A graphic LCD, 80 x 54 mm, is soldered by one row of pins along its lower edge. On a vibrating generator set that is not enough: it also has to be pressed onto its board, and no dust may get between it and the window.

In front of the LCD, and parallel to it, is the back of a moulded window ledge. The ledge is 80 x 54 mm outside, with a 67 x 43 mm opening on the same centre. Once the board is screwed home, 1.35 mm is left between ledge and LCD. The part goes onto the ledge first and has to stay there, face down, while the board is brought up from behind. It must not show in the opening. We build 20,000 units a year.

A soft frame does both jobs, so I use self-adhesive foam, cut on a steel-rule die. The adhesive holds it to the ledge until the board arrives.

At 2 mm thick it is squeezed to 1.35 mm, by about a third. That keeps it pressing on the LCD all round despite small errors in the gap.

The outside matches the ledge and the LCD at 80 x 54 mm. The opening is 69 x 45 mm, 1 mm back from the ledge's edge on every side, so the foam can bulge a little without showing. That leaves a frame 5.5 mm wide at the ends and 4.5 mm along the sides, more than twice its thickness, so it cuts cleanly and does not roll over when squeezed. All corners have a 1.5 mm radius for the die.

The part in FreeCAD (millimetres):

```python
"""LCD cushion."""

import FreeCAD as App
import Part
from FreeCAD import Vector

WINDOW_R = 1.5
LCD_SIZE = (80, 54, 6)
CUSHION_T, CUSHION_OPENING = 2, (69, 45)  # a foam frame, squeezed by a third, holds the LCD down and keeps dust out


def rounded_plate(length, width):
    plate = Part.makeBox(length, width, CUSHION_T, Vector(-length / 2, -width / 2, 0))
    upright = [e for e in plate.Edges if abs(e.tangentAt(e.FirstParameter).z) > 0.99]
    return plate.makeFillet(WINDOW_R, upright)


opening = rounded_plate(*CUSHION_OPENING)

cushion = rounded_plate(*LCD_SIZE[:2]).cut(opening)

result = cushion
Part.show(result)
```
